Each phase of a stabilizer has a series transformer that adds voltage to the line or takes it off. It is a wound ring, standing flat on a shelf beside its fan, with one bolt through the middle. The core is wanted.

- The primary has 304 turns and sees at most 271 V, 50 Hz, continuously. The core must stay below saturation there.
- In the bore, both windings and their insulation build up 16.5 mm. At least 44 mm of diameter must remain for cast resin and an M8 bolt.
- Outside, they build up 8.5 mm. Fan screws and an insulator limit the finished ring to a radius of 88 mm.
- Above the shelf, 185 mm is free for the whole transformer. The windings add 14 mm to the core's height at each face, and the lowest turns hang 6 mm clear of the shelf.
- Cooling air comes from a room of up to 40 °C.
- Production: 4,500 a year.

There is little room sideways and plenty upward, so the section is tall and narrow: 34 mm across and 72 mm high. At 271 V it works at 271/(4.44 x 50 x 304 x 0.00245) = 1.64 T, or about 1.7 T in the steel if the strip fills 96% of the section. Oriented steel saturates near 2 T.

The bore radius is 39 mm. After 16.5 mm of winding, a clear diameter of 45 mm is left for resin and bolt. The outer radius of 73 mm grows to 81.5 mm with the windings, well inside the limit. A square section of equal area would be 49.5 mm wide and bring the finished ring to 97 mm, into the fan's screws.

The core is wound from oriented strip, 0.3 mm thick, and its ends are spot welded. A closed ring has no air gap and keeps the flux along the grain. Strip 72 mm wide gives the height directly, without cutting any laminations.

CAD program (build123d, mm):

```python
"""Compensator core. Its middle plane is z = 0, 56.5 above the shelf."""

from build123d import *

RING_CORE = (39, 73, 72, 72)
RING_EXIT_D, RING_EXIT_ANGLE = 8, 180  # a lead hole in the layers wound over the core; the core itself has none


def outline(plane, corners):
    """A closed outline through (u, v) or, where the corner is rounded, (u, v, radius)."""
    with BuildSketch(plane) as section:
        Polygon(*[c[:2] for c in corners])
        for u, v, radius in (c for c in corners if len(c) == 3):
            fillet(section.vertices().sort_by_distance((u, v, 0))[0], radius)
    return section.sketch


outer = RING_CORE
inner = None

with BuildPart() as layer:
    for sizes, mode in ((outer, Mode.ADD), (inner, Mode.SUBTRACT)):
        if sizes:
            r0, r1, h0, h1, *corner = sizes
            section = [(r0, -h0 / 2), (r1, -h1 / 2), (r1, h1 / 2), (r0, h0 / 2)]
            revolve(outline(Plane.XZ, [(r, z, *corner) for r, z in section]), axis=Axis.Z, mode=mode)
    if inner:
        with Locations(Rot(0, 0, RING_EXIT_ANGLE) * Location((outer[1], 0, 0), (0, 90, 0))):
            Hole(RING_EXIT_D / 2, outer[1] - inner[1] + 1)

result = layer.part
```
